A small household robot carries a screen on a tall mast and needs dead weight at the bottom of its base. Please design that weight: at least 650 g and at most 900 g, with its centre as low as possible.

It lies on a flat plastic floor 2.5 mm thick. Take the middle of the floor's hole pattern as datum: four 4.5 mm clearance holes at x ±52 and y ±18 mm, reachable from below. Walls limit the room to 138 x 63 mm about the datum, and a circuit board lies 41 mm above the floor. The robot is turned over for battery changes, so the weight must stay put upside down. It is used indoors, and damp from mopped floors can reach it. We build 1,000 a year.

Low and heavy means a flat plate that fills the room's area. Steel is dense enough: 132 x 56 mm leaves about 3 mm to the walls all round, and 650 g would then need some 11.3 mm of thickness. I take 12.7 mm plate, which gives about 730 g with its centre only 6.4 mm above the floor. Lead would be thinner, but it brings handling rules for a gain of a few millimetres.

The outline is laser-cut, with 6 mm corners. Four holes on the given pattern are tapped M4 right through, so screws come up through the plastic floor and need no nuts on top. A 12 mm screw leaves about 9.5 mm in the thread, ample for a block that weighs 7 N when it hangs upside down. The plate is tumbled to take off the cut edges, then zinc plated against damp.

The model, in CadQuery:

```python
"""Ballast."""

import cadquery as cq

BALLAST, BALLAST_Y = (132, 56, 12.7), -15
BALLAST_SCREWS = [(s * 52, BALLAST_Y + y) for y in (-18, 18) for s in (1, -1)]

ballast = (
    cq.Workplane("XY")
    .box(*BALLAST, centered=(True, True, False))
    .edges("|Z")
    .fillet(6)
    .faces(">Z")
    .workplane(origin=(0, 0, BALLAST[2]))
    .pushPoints([(x, y - BALLAST_Y) for x, y in BALLAST_SCREWS])
    .hole(4)
)

result = ballast
```
